Under each rear arm of a spraying drone hangs a rod antenna, and this is the lower half of the clamp that holds it to the 40 mm arm tube. Measured from the tube's axis above the antenna, the upper half has 3.4 mm holes 19 mm either way along the tube and 26.5 mm to each side, its flanges are 3 mm thick and end 0.5 mm above the axis, and M3 × 8 screws come down through them. The antenna weighs 16 g and has an 11 mm foot and a 5 mm long M5 stud; its cable leaves the tube through a 7 mm hole in the underside. Expect spray, vibration and 4 g landings, and a need for 600 a year.

A half-round seat, two flanges and a flat for the antenna all keep the same section along the tube. I therefore cut the part from a 6061-T6 extrusion, and only the holes remain to be made.

- **Seat:** 20 mm radius with a 2.5 mm wall. The flanges start 0.5 mm below the tube's axis, so a 1 mm gap remains between the halves and the screws grip the tube.
- **Flanges:** 3 mm thick and 62 mm across, with four tapped M3 holes. The screws come right through, so no nuts are needed.
- **Pad:** 18 mm wide, with its face 25 mm below the axis. That gives 5 mm of metal under the tube, as much as the stud is long, and a full seat for the 11 mm foot. The M5 hole opens into the seat, where it meets the tube's cable hole.
- **Length:** 56 mm, which leaves 9 mm beyond each screw.

CAD program (build123d, mm):

```python
"""Antenna saddle."""

from build123d import *

LOW = (Align.CENTER, Align.CENTER, Align.MIN)
SIDES = (1, -1)
CLEAR = {3: 3.4, 4: 4.5, 5: 5.5, 6: 6.6, 8: 8.4}
TUBE_D = 40
TUBE_PAST = 54
ANTENNA_CLAMP_L = 56
ANTENNA_SCREW_X = 19
CLAMP_X, CLAMP_HALF, CLAMP_GAP, CLAMP_WALL, CLAMP_FLANGE, CLAMP_PAD = (-46, TUBE_PAST), 31, 0.5, 2.5, 3, (9, 25)
CLAMP_SCREWS_X = (-34, 42)
CLAMP_SCREW_Y = 26.5
ROOT_SCREWS = 40


def drill(holes):
    """Cuts holes given as (mouth, direction, diameter, depth) into the piece being built."""
    for mouth, direction, d, depth in holes:
        with Locations(Plane(mouth, z_dir=direction).offset(-1)):
            Cylinder(d / 2, depth + 1, align=LOW, mode=Mode.SUBTRACT)


def clamp_section():
    """The extruded strap that lies under a tube: two flanges and a flat pad."""
    with BuildSketch() as section:
        Circle(TUBE_D / 2 + CLAMP_WALL)
        Rectangle(2 * CLAMP_HALF, CLAMP_GAP + CLAMP_FLANGE, align=(Align.CENTER, Align.MAX))
        Rectangle(2 * CLAMP_PAD[0], CLAMP_PAD[1], align=(Align.CENTER, Align.MAX))
        Circle(TUBE_D / 2, mode=Mode.SUBTRACT)
        with Locations((0, -CLAMP_GAP)):
            Rectangle(4 * CLAMP_HALF, TUBE_D, align=(Align.CENTER, Align.MIN), mode=Mode.SUBTRACT)
        fillet([v for v in section.vertices() if v.Y < -CLAMP_GAP / 2 and abs(v.X) > 1], 0.6)
    return section.face()


def strap_holes(xs, d):
    return [((x, k * CLAMP_SCREW_Y, -CLAMP_GAP), (0, 0, -1), d, CLAMP_FLANGE + 3) for x in xs for k in SIDES]


def pad_holes(xs, d):
    return [((x, 0, -CLAMP_PAD[1]), (0, 0, 1), d, 10) for x in xs]


ANTENNA_CLAMP_X = (-ANTENNA_CLAMP_L / 2, ANTENNA_CLAMP_L / 2)
STRAPS = {  # ends and holes
    "motor": (CLAMP_X, strap_holes(CLAMP_SCREWS_X, CLEAR[4]) + pad_holes([k * ROOT_SCREWS / 2 for k in SIDES], 4)),
    "upper": (ANTENNA_CLAMP_X, strap_holes([k * ANTENNA_SCREW_X for k in SIDES], CLEAR[3])),
    "lower": (ANTENNA_CLAMP_X, strap_holes([k * ANTENNA_SCREW_X for k in SIDES], 3) + pad_holes([0], 5)),
}


def strap(ends, holes):
    with BuildPart() as piece:
        extrude(Plane.YZ.offset(ends[0]) * clamp_section(), ends[1] - ends[0], dir=(1, 0, 0))
        drill(holes)
    return piece.part


result = strap(*STRAPS['lower'])
```
